Design the plug body for a backup pack's lead, 200,000 a year. Datum: centre of the pin pattern, Y = 0 at the plug's front, running back; millimetres.

The header has 2 x 4 pins, 0.64 square, at 3.00 pitch. It takes one nose per pin, 2.5 square nominal, 7 long, then a 12.85 x 7.3 body. Its catch spans Z = 3.4 to 4.8 and holds at Y = 3.6; its key corners are on the row away from the catch.

Contacts enter from the rear, on their sides: beams from Y = 0.86, a box 1.65 x 1.45 from Y = 3.7, and a sprung lance 1.6 wide, its tip at Y = 9.9, 1.05 to 1.25 outward of the pin's axis. They end at Y = 13.6. The box's floor lies 0.825 from the pin's axis, towards +X in the top row and -X in the bottom; the beams reach only 0.225 that way.

Loads: 25 N on the plug, 20 N on one wire. A thumb frees it with 15 N at most. V-0; two side actions at most.

I mould it in PA6 V-0, parted at the shoulder, 14 mm long to cover the contacts. With 0.5° of draft the noses taper from 2.56 to 2.44 mm, and the bores taper with them, which keeps the walls at 0.4 mm. Bevels of 0.5 mm on the lower row are the keys; they are still to be proved in the header before the mould is cut.

Each front wall is 0.6 mm thick and hides the beams' tips. A funnel 1.5 mm square leads the pin to a 0.8 mm window. A step at Y = 3.7 stops the box, and a ledge at Y = 10.2 holds the lance with 0.3 mm of float. At 20 N the lance's 1.6 x 0.2 mm end presses it at 63 MPa. Damp PA6 yields at about 45 MPa, so the ledge may crush, and its hold is to be tested at 20 N on moulded, damp parts.

A thumb can only press, so the latch rocks on a leaf 4.2 mm long and 0.8 to 0.6 mm thick. It lifts the hook 1.0 mm, against 0.8 mm of overlap, for about 6 N. At 25 N the leaf sees about 35 MPa; the hook's hold is to be tested. Latch slots and lance pockets open sideways, so two slides form them. Ears spanning 16 mm give fingers a grip.

The part in CadQuery (millimetres):

```python
"""Plug housing."""

from math import copysign, dist, radians, sqrt, tan
import cadquery as cq

PITCH, COLUMNS, PLUG_W, PLUG_H, PLUG_L, DRAFT = 3.0, 4, 12.85, 7.3, 14, 0.5
SILO, SILO_L, EAR_SPAN, EAR_T, CORNER = 2.56, 7, 16, 1.4, 0.3
KEY, SILO_EDGE = 0.5, 0.2  # bevels on one row of silos let the plug in one way only
NOSE, WINDOW, FUNNEL = 0.6, 0.8, 0.35  # the front wall leads a 0.64 square pin in and hides the beams' tips
BORE, BORE_R, ENTRY, STOP_Y = 1.64, 0.1, 0.3, 3.7  # the bore tapers with its silo and leaves walls of 0.4
BORES = [(NOSE, 0.45, 0.63, BORE_R),  # y, reach to the contact's floor and to its open side, radius at the floor: round the beams
         (STOP_Y, BORE / 2, 0.63, 0.45),  # round the box, which stops at the step
         (SILO_L, BORE / 2, BORE / 2, BORE_R)]  # round the lance's head and the crimps
POCKET_X, POCKET_Y, LEDGE_Y, POCKET_Z, POCKET_H = 0.4, 7.5, 10.2, 2.5, 1.0  # the lances' pockets give the contacts end float, and are cored from the sides
LATCH_W = 6.0
LATCH_T = 1.4
LATCH_Z = 6.1
LATCH_TIP = 1.6
THUMB_Y = 12.6
THUMB_H = 0.3
HOOK_Y, HOOK_Z, HOOK_LAND, RAMP_H, CATCH_Z = 3.6, 4.0, 0.6, 1.0, 5.1  # for the catch of header 43045, from z = 3.4 to 4.8
PAD_TOP, POST_Y, HEEL_Y, LEAF_Z, LEAF_ROOT, LEAF_TIP, ROOT_R = 3.8, 8.2, 12.4, 4.5, 0.8, 0.6, 0.3  # the latch's tapered leaf spring
WAYS = [((c - (COLUMNS - 1) / 2) * PITCH, z) for z in (-PITCH / 2, PITCH / 2) for c in range(COLUMNS)]
SEATS = [cq.Location((x, 0, z), (0, 1, 0), -copysign(90, z)) for x, z in WAYS]  # each contact lies on its side, its lance outward


def across(y):
    """The plane square to Y at y; its normal points to the front."""
    return cq.Workplane("XZ", origin=(0, y, 0))


def rectangle(width, height, radius=0):
    """A section for drafted(): a rectangle, with rounded corners if radius is given."""
    def section(grow):
        sketch = cq.Sketch().rect(width + 2 * grow, height + 2 * grow)
        return sketch.vertices().fillet(radius + grow) if radius else sketch
    return section


def keyed(grow):
    """The section of a silo with bevels at its lower corners."""
    return rectangle(SILO, SILO)(grow).vertices("<Y").chamfer(KEY + (2 - sqrt(2)) * grow)


def drafted(plane, section, start, end, draft):
    """A loft between two heights over the plane; section(grow) has its sides moved out by grow."""
    sketches = [
        section(abs(height) * tan(radians(draft))).moved(cq.Location((0, 0, height)))
        for height in (start, end)
    ]
    return plane.placeSketch(*sketches).loft()


def bores():
    """The contacts' rooms, drawn from the front."""
    rooms = []
    for (y, below, above, radius), end in zip(BORES, (STOP_Y, SILO_L, PLUG_L)):
        def section(grow):
            return (
                cq.Sketch()
                .push([(0, (above - below) / 2)])
                .rect(BORE + 2 * grow, above + below + 2 * grow)
                .reset().vertices("<Y").fillet(radius + grow)
                .reset().vertices(">Y").fillet(BORE_R + grow)
            )
        rooms.append(drafted(across(0), section, -y, -end, DRAFT))
    bore = rooms[0].union(rooms[1], clean=False).union(rooms[2], clean=False)
    return cq.Compound.makeCompound([bore.val().moved(seat) for seat in SEATS])


def pockets(reach):
    """The lances' pockets, out to x = reach on both sides; each passes along the outer side of a row's bores."""
    plane = cq.Workplane("YZ", origin=(POCKET_X, (POCKET_Y + LEDGE_Y) / 2, POCKET_Z))
    blade = drafted(plane, rectangle(LEDGE_Y - POCKET_Y, POCKET_H, BORE_R), 0, reach - POCKET_X, DRAFT)
    return blade.mirror("XY", union=True).mirror("YZ", union=True)


top = LATCH_Z + LATCH_T

# body and finger ears
housing = drafted(across(SILO_L), rectangle(PLUG_W, PLUG_H, CORNER), 0, SILO_L - PLUG_L, -DRAFT)
housing = housing.union(
    drafted(across(SILO_L), rectangle(EAR_SPAN, EAR_T, CORNER), 0, SILO_L - PLUG_L, -DRAFT)
)

# silos
plain_silo = drafted(across(SILO_L), rectangle(SILO, SILO), 0, SILO_L, -DRAFT)
keyed_silo = drafted(across(SILO_L), keyed, 0, SILO_L, -DRAFT)
for x, z in WAYS:
    housing = housing.union((keyed_silo if z < 0 else plain_silo).translate((x, 0, z)))
housing = housing.edges("<Y").chamfer(SILO_EDGE)

# latch: it rocks on a leaf, in line with the pull on its hook, until its heel lands on the pad
pad = [(SILO_L, PLUG_H / 2 - CORNER), (PLUG_L, PLUG_H / 2 - CORNER), (PLUG_L, PAD_TOP)]
under = [(POST_Y, PAD_TOP), (POST_Y, LEAF_Z)]
tail = [(PLUG_L, LEAF_Z), (PLUG_L, top + THUMB_H), (THUMB_Y + THUMB_H, top + THUMB_H), (THUMB_Y, top)]
hook = [(SILO_L, top), (LATCH_TIP, LATCH_Z), (LATCH_TIP, HOOK_Z + RAMP_H), (HOOK_Y - HOOK_LAND, HOOK_Z), (HOOK_Y, HOOK_Z), (HOOK_Y, CATCH_Z), (SILO_L, LATCH_Z)]
over = [(HEEL_Y, LATCH_Z), (HEEL_Y, LEAF_Z + LEAF_TIP)]
latch = (
    cq.Workplane("YZ", origin=(-LATCH_W / 2, 0, 0))
    .polyline(pad + under + tail + hook + over + [(POST_Y, LEAF_Z + LEAF_ROOT), (SILO_L, LEAF_Z + LEAF_ROOT)])
    .close()
    .extrude(LATCH_W)
    .edges("|X")
    .filter(lambda e: min(dist((e.Center().y, e.Center().z), at) for at in under + over) < 1e-3)
    .fillet(ROOT_R)
)
housing = housing.union(latch)

# bores
housing = housing.cut(bores(), clean=False)
rims = [edge for face in housing.faces(">Y").vals() for rim in face.innerWires() for edge in rim.Edges()]
housing = housing.newObject(rims).chamfer(ENTRY)

# windows
window = across(FUNNEL).rect(WINDOW, WINDOW).extrude(FUNNEL - NOSE)
window = window.union(drafted(across(FUNNEL), rectangle(WINDOW, WINDOW), 0, FUNNEL, 45))
for x, z in WAYS:
    housing = housing.cut(window.translate((x, 0, z)), clean=False)

housing = housing.cut(pockets(PLUG_W), clean=False)

result = housing
```
